The moving stem of an air-operated glue valve: it shuts on a hardened seat and is lifted 1 mm by a piston. We need 300 a year.

Datum is the top of the seat's 3 mm bore, where a 45 degree cone opens it to 3.6 mm over 0.3 mm of height. With the valve shut, the piston's underside is 46.3 mm above that, with an M3 hole 8 mm deep. Between them the stem runs in a 4 mm brass guide 12 mm long, centred at 21.3 mm, with a 4 x 1.5 mm O-ring at 14.3 and 28.3 mm in 6.5 mm pockets. Closing force reaches 216 N; if glue has set, the piston can pull with 106 N. Glues may be mildly abrasive. At full lift the bore should be clear.

Abrasive glue and constant closing call for a hard, smooth stem. I turn it from 420 stainless, harden it to 50 HRC, then grind stem and point.

The stem is 3.96 mm, 0.04 mm under the guide. In the seal pockets that leaves a 1.27 mm gap, which squeezes the 1.5 mm cord by about 15%. The 90 degree point matches the seat's cone, so it closes on a band and not an edge. It ends in a 1 mm flat, 1 mm below the datum, so at 1 mm of lift the end is just level with the top of the bore and the way is clear.

At 46.3 mm a shoulder bears on the piston and takes the closing force, so the thread doesn't. Above it is an M3 end 7 mm long, with a 2.3 mm relief where the thread runs out. That neck is the weakest section: 106 N over 4.15 mm² is 26 MPa.

The model, in OpenSCAD:

```openscad
// Valve needle.

$fn = 96;

THREAD_NECK = 2.3;  // relief behind a turned thread
RUN_OUT = 1.5;
STEM = 4;
SEAT_TOP = 14;
SEAT_BORE = 3;
SEAT_CONE = 0.3;
PISTON_Z = 60;

// From the tip; z = 0 where its cone enters the seat's bore.
module needle() {
    r = STEM / 2 - 0.02;
    neck = THREAD_NECK / 2;
    shoulder = PISTON_Z - SEAT_TOP + SEAT_CONE;

    rotate_extrude()
        polygon([
            [0, 0.5 - SEAT_BORE / 2],
            [0.5, 0.5 - SEAT_BORE / 2],
            [r, r - SEAT_BORE / 2],
            [r, shoulder],
            [neck, shoulder],
            [neck, shoulder + RUN_OUT],
            [1.5, shoulder + RUN_OUT],
            [1.5, shoulder + 6.6],
            [1.1, shoulder + 7],
            [0, shoulder + 7]
        ]);
}

needle();
```
